On one side of a tilting camera block, this pivot both carries the block and turns it. Any play between gear, pivot and block shows as a shaking picture.

Measure outward from the block's side face. The block has a socket 10.1 mm across and 4 mm deep, then a hole with flats 8.03 mm apart down to a floor at -6 mm, which has a 4.5 mm hole through to the inside. The fork's bore, 12.2 mm across, runs from +1 to +5 mm and holds an X-ring for a 12 mm shaft at +3 mm. A 10 × 19 × 5 bearing follows, from +5 to +10 mm. The gear's hub starts there; it has the same flatted hole, up to +14 mm, closed by a wall with a 4.5 mm hole.

Peak torque is 1 N m. Sewage reaches the gap between block and fork, and both are gas-tight. 200 a year.

Flats alone always leave a little play, so a screw in each end clamps the joints, and friction carries the torque. Tightened to 2 N m, the inner screw pulls with about 2.5 kN; at a friction of 0.15 and a mean radius of 3.4 mm, the block's joint holds about 1.3 N m. The flats take over only if a joint slips. Both ends have M4 threads 7.3 mm deep.

The inner screw pulls the pivot's end face onto the socket's floor. The shoulder behind it stays 0.3 mm clear of the block, so only that face bears. The outer screw pulls the gear against the bearing's inner ring, and the ring against the step from 12 to 10 mm.

I turn it from tempered 420 stainless. The 12 mm part under the X-ring is hardened by induction and ground, because grit gets there. An O-ring in a groove on the inner end seals the block.

That groove is the weakest section, 7.7 mm across round a 4 mm thread. At 1 N m the shear there is about 12 MPa, so size is no concern. The bearing seat is 9.99 mm and slides in by hand.

The part in OpenSCAD (millimetres):

```openscad
// Drive trunnion. A screw in each end clamps camera and gear to it, so that neither has play.
//
// z runs outward from the block's middle plane, so the block's side face lies at z = 29.

$fn = 96;
eps = 0.01;

PITCH = 0.7;  // M4
PLAY = 0.04;  // comes off a spigot
BEARING_FIT = 0.01;
RING_GROOVE = 2;
RING_DEPTH = 1.15;
RELIEF_GAP = 0.3;  // at a shoulder that must not bear
CHEEK_FLOOR = 39;
TILT_BEARING_Y = 34;
TRUNNION_D = 10;
TRUNNION_FLATS = 8;
TRUNNION_R = 1.7;
TRUNNION_START = 23;
FLATS_END = 25;
TRUNNION_RING_Y = 27.2;
TRUNNION_END = 42.7;
TRUNNION_TAP = 7.3;
PIVOT_D = 12;
CAMERA_HALF = 29;

PIVOT_START = CAMERA_HALF + RELIEF_GAP;
TRUNNION_SEAT = TRUNNION_D - BEARING_FIT;  // slides into its bearing by hand

module two_flats(d, flats, radius) {
    offset(r = radius) offset(delta = -radius)
        intersection() {
            circle(d = d);
            square([2 * d, flats], center = true);
        }
}

// Blind thread upward from z = 0, with the tap drill two pitches deeper.
module tapped(depth, size, pitch) {
    translate([0, 0, -eps]) {
        cylinder(d = size, h = depth + eps);
        cylinder(d = size - pitch, h = depth + 2 * pitch + eps);
    }
}

// Corners of an O-ring groove in a spigot that enters a bore of d, in rising order.
function ring_groove(d, at, width = RING_GROOVE, depth = RING_DEPTH) =
    let (r = (d - PLAY) / 2, root = d / 2 - depth)
    [[r, at - width / 2], [root, at - width / 2], [root, at + width / 2], [r, at + width / 2]];

module trunnion_section() {
    r = TRUNNION_SEAT / 2;
    nose = (TRUNNION_D - PLAY) / 2;
    pivot = PIVOT_D / 2;
    lead = 0.3;
    pivot_lead = 0.6;
    polygon(concat(
        [[0, TRUNNION_START],
         [nose - lead, TRUNNION_START],
         [nose, TRUNNION_START + lead]],
        ring_groove(TRUNNION_D, TRUNNION_RING_Y),
        [[nose, PIVOT_START],
         [pivot - pivot_lead, PIVOT_START],
         [pivot, PIVOT_START + pivot_lead],
         [pivot, TILT_BEARING_Y],
         [r, TILT_BEARING_Y],
         [r, TRUNNION_END - lead],
         [r - lead, TRUNNION_END],
         [0, TRUNNION_END]]
    ));
}

module trunnion_flats() {
    two_flats(TRUNNION_D + 0.02, TRUNNION_FLATS - PLAY, TRUNNION_R);
}

// Everything outside the flats, between two heights.
module flats_cutter(start, end) {
    translate([0, 0, start])
        linear_extrude(height = end - start)
            difference() {
                circle(d = PIVOT_D);
                trunnion_flats();
            }
}

module trunnion() {
    difference() {
        rotate_extrude() trunnion_section();
        flats_cutter(TRUNNION_START - eps, FLATS_END + RELIEF_GAP);
        flats_cutter(CHEEK_FLOOR - RELIEF_GAP, TRUNNION_END + eps);
        translate([0, 0, TRUNNION_START]) tapped(TRUNNION_TAP, 4, PITCH);
        translate([0, 0, TRUNNION_END]) mirror([0, 0, 1]) tapped(TRUNNION_TAP, 4, PITCH);
    }
}

trunnion();
```
